An indoor robot presses each of its two drive wheels to the floor with a coil spring. Please design the piece that holds a spring's end; one shape should serve top and bottom, so we need 1,200 a year.

Datum is the lower mounting face, with the spring's axis upright on it. The upper face is parallel, 112.5 mm above. Each face has an M5 thread on the axis. The spring is 22 mm outside and 18 mm inside, and must be 66.5 mm long at ride height, where it pushes with 50 N.

The lower face belongs to an arm that pivots 118 mm ahead of the axis and 34.5 mm below the face. It swings 6 degrees each way, which raises the spring's load to 71 N. The place is dry but dusty, and the spring should not creak.

The two faces are 112.5 mm apart and the spring takes 66.5, so each seat is 23 mm tall.

I turn it from acetal rod. The plastic lets the coil shift on it quietly, and the load is light: 71 N on the coil's ring of 126 mm² is 0.6 MPa. The shape is round throughout, so it needs no mould.

The shoulder is 23 mm across and carries the whole 22 mm coil. A spigot 10 mm long keeps the spring central. It starts at 17.4 mm, 0.6 under the spring's bore, and tapers to 14, because the lower end tilts 6 degrees and the upper coils must not rub. With the arm fully up, the two spigots' ends are still about 34 mm apart. A 5.5 mm hole runs right through for an M5 screw into the mounting face.

CAD program (FreeCAD, mm):

```python
"""Spring seat."""

import FreeCAD as App
import Part
from FreeCAD import Vector

CLEAR = {2: 2.4, 3: 3.4, 4: 4.5, 5: 5.5, 6: 6.6}
SEAT_D, SEAT_H, SEAT_SPIGOT = 23, 23, 10
WHEEL_SPRING = dict(wire=2, outer=22)


def turned(points):
    """Half the section of a round piece, as radius and height."""
    corners = [Vector(r, 0, z) for r, z in points]
    return Part.Face(Part.makePolygon(corners + corners[:1]))


SPRING_BORE = WHEEL_SPRING["outer"] - 2 * WHEEL_SPRING["wire"]
SPRING_SEAT = [(SEAT_D, 0), (SEAT_D, SEAT_H), (SPRING_BORE - 0.6, SEAT_H), (SPRING_BORE - 4, SEAT_H + SEAT_SPIGOT)]
outside = SPRING_SEAT
inside = [(CLEAR[5], 0), (CLEAR[5], SEAT_H + SEAT_SPIGOT)]

half = turned([(d / 2, z) for d, z in outside + inside[::-1]])
piece = half.revolve(Vector(0, 0, 0), Vector(0, 0, 1), 360)

result = piece
Part.show(result)
```
